Inside a robot's forearm, one hollow shaft drives the tilt of the wrist while a second shaft runs through it. Design the hollow one. Measure from its rear end, in mm.

- A gear wheel is pressed on from 0 to 37, and a bevel pinion from 703.5 to the front end at 719.
- Ball bearings with a 25 bore sit at 39 to 51 and 691 to 703. A collar is pressed on from 681 to 691. Seals for a 25 shaft run at 54 to 61 and 671 to 678.
- The inner shaft is 15 in diameter. It turns in bushes 17 outside and 15 long, one at each end.
- Peak torque is 54 N m, at up to 311 rpm. One turn of the wrist takes 7.47 turns of this shaft, and its twist adds to the wrist's error.
- Yearly need: 48.

Everything outside fits a 25 mm shaft, so I keep one diameter over the full 719 mm, save at the very ends. The piece is then drawn tube of 42CrMo4, sawn to length and ground, with no shoulders to turn. Gears, bearings and seals share the ground surface.

The tube goes in rear end first through both seals. Their lips are about 1 mm narrower than the shaft until it stretches them, and a sharp 25 mm edge would cut them. So the rear end has a polished taper 3 mm long, down to 22.5 mm, and the front end a 0.5 mm chamfer. The gear wheel grips from 3 mm on, so the taper carries no torque. The shoulder inside that wheel starts at 23 mm and misses the tube's end, so the wheel is pressed on to a gauge, not to a stop.

The bore is 16 mm, half a millimetre clear of the inner shaft all round. Each end is reamed to 17 mm, 16 deep, for its bush. That is the thinnest section under torque, with a 4 mm wall. Its torsion modulus is 2,412 mm³, so 54 N m gives 22 MPa.

Twist matters more than strength. Over the 667 mm between wheel and pinion the tube winds up by about 0.8 degrees at peak torque. Divided by 7.47, that is 0.11 degrees at the wrist, and less in a slow scan. A larger bore would add twist and gain nothing.

The part in CadQuery (millimetres):

```python
"""Drive tube. Its rear end lies at z = 137, and its front end at z = 856."""

import cadquery as cq

FOREARM = 960  # axis 3 to the wrist centre
LEAD = 0.5  # lead-in chamfer
CHEEK_PINION, CHEEK_WHEEL = (1.5, 13), (1.5, 91)  # module, teeth


def centres(a, b):
    return a[0] * (a[1] + b[1]) / 2


DRIVE_WHEEL_5_X = 128
DRIVE_TUBE_D = 25
DRIVE_TUBE_BORE = 16
SEAL_LEAD_D, SEAL_LEAD_L = 22.5, 3  # polished taper at the rear end, which goes first through both seals
BUSH_D, BUSH_L = 17, 15
APEX_X = FOREARM - centres(CHEEK_PINION, CHEEK_WHEEL)  # where the bevel gears' axes cross
DRIVE_TUBE_X = (DRIVE_WHEEL_5_X + 9, APEX_X - 26)

rear, front = DRIVE_TUBE_X
tube = (
    cq.Workplane("XZ")
    .polyline([
        (0, rear),
        (SEAL_LEAD_D / 2, rear),
        (DRIVE_TUBE_D / 2, rear + SEAL_LEAD_L),
        (DRIVE_TUBE_D / 2, front - LEAD),
        (DRIVE_TUBE_D / 2 - LEAD, front),
        (0, front),
    ])
    .close()
    .revolve(360, (0, 0), (0, 1))
)

# bore, with a bush seat at each end
tube = tube.faces(">Z").workplane(origin=(0, 0, front)).cboreHole(DRIVE_TUBE_BORE, BUSH_D, BUSH_L + 1)
tube = tube.faces("<Z").workplane(origin=(0, 0, rear)).hole(BUSH_D, BUSH_L + 1)

result = tube
```
